This lid closes a drone's motor pod, seats the motor, and cools the speed controller bonded beneath it. Datum: motor axis at the lid's underside, x outward along the arm.

- Housing below: 41 mm radius round the axis, with a tail 56 mm wide to x −74. M3 screws at x −62, y ±22.5.
- Controller: x −68 to 2, y ±17.5; about 25 W in hover.
- Motor on top: M4 screws from below at x ±14, y ±28. Two 3 mm dowels at (20.5, 24) and (−20.5, −24) place it and may take its 5 N m.
- Three motor leads rise in a rubber bush for a 12 mm hole at (20.8, 12).
- The motor's bell turns at 43 mm radius, from 13 mm up. Over the tail, 40 mm is free, in the rotor's wash.
- Rain.
- 360 a year.

Heat has to pass from the controller into moving air, so the lid is aluminium and its underside is flat for bonding. At 360 a year it is milled from 6061-T6 plate and needs no casting tool.

The plate is 3 mm thick and follows the housing's outline. The motor's screws clamp it between motor and housing, so it works in compression. The dowels are a press fit in 2.98 mm holes. On a 31.6 mm radius, 5 N m loads each with about 80 N.

Only the tail is free of the motor, so the fins stand there: six, 8 mm high and 1.8 mm thick, from x −70 to −47. They stay 4 mm clear of the turning bell. The 4.2 mm gaps let a 4 mm cutter through, and run along the arm. The fins' sides add 22 cm² of surface.

CAD program (FreeCAD, mm):

```python
"""Pod lid. The controller's heat sink. Here z = 0 is the arm's axis, 38 mm below the lid's underside."""

import math
import FreeCAD as App
import Part
from FreeCAD import Vector

CLEAR = {2: 2.4, 2.5: 2.9, 3: 3.4, 3.5: 3.9, 4: 4.5, 5: 5.5}  # clearance holes, ISO 273
POD_R, TAIL_X, TAIL_W, TAIL_CORNER, TAIL_BLEND = 41, -74, 56, 9, 10
POD_TOP = 38
LID_TOP, FIN_TOP, FIN_XS, FINS, FIN_T, FIN_PITCH = 41, 49, (-70, -47), 6, 1.8, 6
LID_SCREW_X = -62
LID_SCREW_Y = 22.5
MOTOR_SCREWS = (28, 56)
DOWELS = ((20.5, 24), (-20.5, -24))
DOWEL_D = 3
BASE_VENT_D = 12
BASE_VENT_R = 24


def polar(r, angle):
    """The point r out along a direction."""
    return r * math.cos(math.radians(angle)), r * math.sin(math.radians(angle))


def corners(size):
    return [(i * size[0] / 2, j * size[1] / 2) for i in (1, -1) for j in (1, -1)]


def bore(d, depth, *places):
    """Flat-bottomed holes down from each place."""
    return [Part.makeCylinder(d / 2, depth, Vector(x, y, z - depth)) for x, y, z in places]


LID_SCREWS = [(LID_SCREW_X, -LID_SCREW_Y), (LID_SCREW_X, LID_SCREW_Y)]
PHASE_WAY = polar(BASE_VENT_R, 30)


def pod_outline():
    half = TAIL_W / 2

    # Blend between the round pod and the tail
    reach = POD_R + TAIL_BLEND
    blend_y = half + TAIL_BLEND
    blend_x = -math.sqrt(reach**2 - blend_y**2)
    rim = (blend_x * POD_R / reach, blend_y * POD_R / reach)
    middle = (math.atan2(-blend_y, -blend_x) - math.pi / 2) / 2
    blend_mid = (blend_x + TAIL_BLEND * math.cos(middle), blend_y + TAIL_BLEND * math.sin(middle))

    # Rounded corner at the tail's end
    bulge = TAIL_CORNER * (1 - math.sqrt(0.5))
    corner_mid = (TAIL_X + bulge, half - bulge)

    def at(point, side=1):
        return Vector(point[0], side * point[1], POD_TOP)

    blend_end = (blend_x, half)
    corner_start = (TAIL_X + TAIL_CORNER, half)
    corner_end = (TAIL_X, half - TAIL_CORNER)
    curves = [
        Part.Arc(at(rim, -1), Vector(POD_R, 0, POD_TOP), at(rim)),
        Part.Arc(at(rim), at(blend_mid), at(blend_end)),
        Part.LineSegment(at(blend_end), at(corner_start)),
        Part.Arc(at(corner_start), at(corner_mid), at(corner_end)),
        Part.LineSegment(at(corner_end), at(corner_end, -1)),
        Part.Arc(at(corner_end, -1), at(corner_mid, -1), at(corner_start, -1)),
        Part.LineSegment(at(corner_start, -1), at(blend_end, -1)),
        Part.Arc(at(blend_end, -1), at(blend_mid, -1), at(rim, -1)),
    ]
    return Part.Face(Part.Wire([c.toShape() for c in curves]))


def fins():
    return [
        Part.makeBox(
            FIN_XS[1] - FIN_XS[0], FIN_T, FIN_TOP - LID_TOP,
            Vector(FIN_XS[0], (i - (FINS - 1) / 2) * FIN_PITCH - FIN_T / 2, LID_TOP),
        )
        for i in range(FINS)
    ]


lid = pod_outline().extrude(Vector(0, 0, LID_TOP - POD_TOP))
lid = lid.multiFuse(fins()).removeSplitter()

holes = bore(CLEAR[4], 5, *[(x, y, LID_TOP) for x, y in corners(MOTOR_SCREWS)])
holes += bore(CLEAR[3], 5, *[(x, y, LID_TOP) for x, y in LID_SCREWS])
holes += bore(BASE_VENT_D, 5, (*PHASE_WAY, LID_TOP))
holes += bore(DOWEL_D - 0.02, 5, *[(x, y, LID_TOP) for x, y in DOWELS])

result = lid.cut(holes)
Part.show(result)
```
